A hand-cranked pasta machine stands on four rubber feet under a thin sheet-steel base. This part joins the two feet at one end of the base and carries the load of a table clamp to them. Heights are from the table, lengths from the part's middle.

- Base underside: 11.2 mm up. Two M4 screws at ±14 mm pass up through this part and the base into the machine's leg.
- The leg stands on the base from 5 to 26 mm at each side of the middle.
- Rubber feet, 22 mm square with their tops 5 mm up, centred at ±42 mm. Each snaps into a 5 mm hole and needs 3 mm of free height above the part.
- Screw heads, 3.1 mm high, must stay clear of the table.
- Room inside the base: ±54 mm along, ±12 mm across.
- Load: 500 N downward through the leg.
- Damp kitchen, out of sight.
- 100,000 a year.

The base is 11.2 mm up and the feet end at 5 mm, so a flat strip cannot touch both. I joggle a 3 mm strip by 3.2 mm: its middle lies against the base and its ends rest on the feet. That leaves 3.2 mm above the ends for the feet's studs, and keeps the screw heads 5.1 mm off the table.

The stiff leg bears near the ends of the flat middle, at about 23 mm, which is 19 mm from the centre of each foot. Half the load gives 250 × 19 = 4,750 N·mm. At a screw hole 17.5 mm of the 22 mm width remains, so the stress is about 4,750 / (17.5 × 3² / 6) = 181 MPa, against 235 MPa for S235 steel.

The strip is 106 x 22 mm, pierced, cut and joggled in a progressive die, with an inside bend radius of one thickness. It is tumbled and nickel-plated, which is enough for a hidden part.

CAD program (FreeCAD, mm):

```python
"""Footplate, drawn with x along the strip from its middle and y up from the table."""

import math

import FreeCAD as App
import Part
from FreeCAD import Vector

BASE_TOP = 12
BASE_T = 0.8
FOOT = 22
FOOT_H = 5
FOOT_Y = 42
FOOT_STUD, FOOTPLATE_T = 5, 3  # the footplate bears the table clamp's 500 N
BASE_SCREW_Y, BASE_HOLE = 14, 4.5
FOOTPLATE_Z = BASE_TOP - BASE_T - FOOTPLATE_T
BEND_TOP, BEND_FOOT = 24, 29.8
END = FOOT_Y + FOOT / 2

# Along the strip, the bends' corners on the two sides of the sheet lie this far from its middle line's corners.
bend = math.atan2(FOOTPLATE_Z - FOOT_H, BEND_FOOT - BEND_TOP)
shift = FOOTPLATE_T / 2 * math.tan(bend / 2)
half = [
    (BEND_TOP + shift, FOOTPLATE_Z + FOOTPLATE_T),
    (BEND_FOOT + shift, FOOT_H + FOOTPLATE_T),
    (END, FOOT_H + FOOTPLATE_T),
    (END, FOOT_H),
    (BEND_FOOT - shift, FOOT_H),
    (BEND_TOP - shift, FOOTPLATE_Z),
]

outline = half + [(-x, y) for x, y in reversed(half)]
points = [Vector(x, y, -FOOT / 2) for x, y in outline]
profile = Part.Face(Part.makePolygon(points + points[:1]))
plate = profile.extrude(Vector(0, 0, FOOT))


def bend_edges(shape):
    """The edges across the strip, without those at its ends."""
    return [
        e
        for e in shape.Edges
        if abs(e.CenterOfMass.z) < 0.01 and abs(e.CenterOfMass.x) < FOOT_Y
    ]


# The sheet is bent at an inner radius of one thickness.
inner = [
    e
    for e in bend_edges(plate)
    if FOOT_H + 1 < e.CenterOfMass.y < FOOTPLATE_Z + FOOTPLATE_T - 1
]
plate = plate.makeFillet(FOOTPLATE_T, inner)
outer = [
    e
    for e in bend_edges(plate)
    if e.CenterOfMass.y < FOOT_H + 0.01
    or e.CenterOfMass.y > FOOTPLATE_Z + FOOTPLATE_T - 0.01
]
plate = plate.makeFillet(2 * FOOTPLATE_T, outer)

corners = [
    e
    for e in plate.Edges
    if abs(e.CenterOfMass.x) > END - 0.01 and abs(e.CenterOfMass.z) > FOOT / 2 - 0.01
]
plate = plate.makeFillet(3, corners)

for y, diameter in ((FOOT_Y, FOOT_STUD), (BASE_SCREW_Y, BASE_HOLE)):
    for x in (-y, y):
        plate = plate.cut(
            Part.makeCylinder(diameter / 2, BASE_TOP, Vector(x, 0, 0), Vector(0, 1, 0))
        )

result = plate
Part.show(result)
```
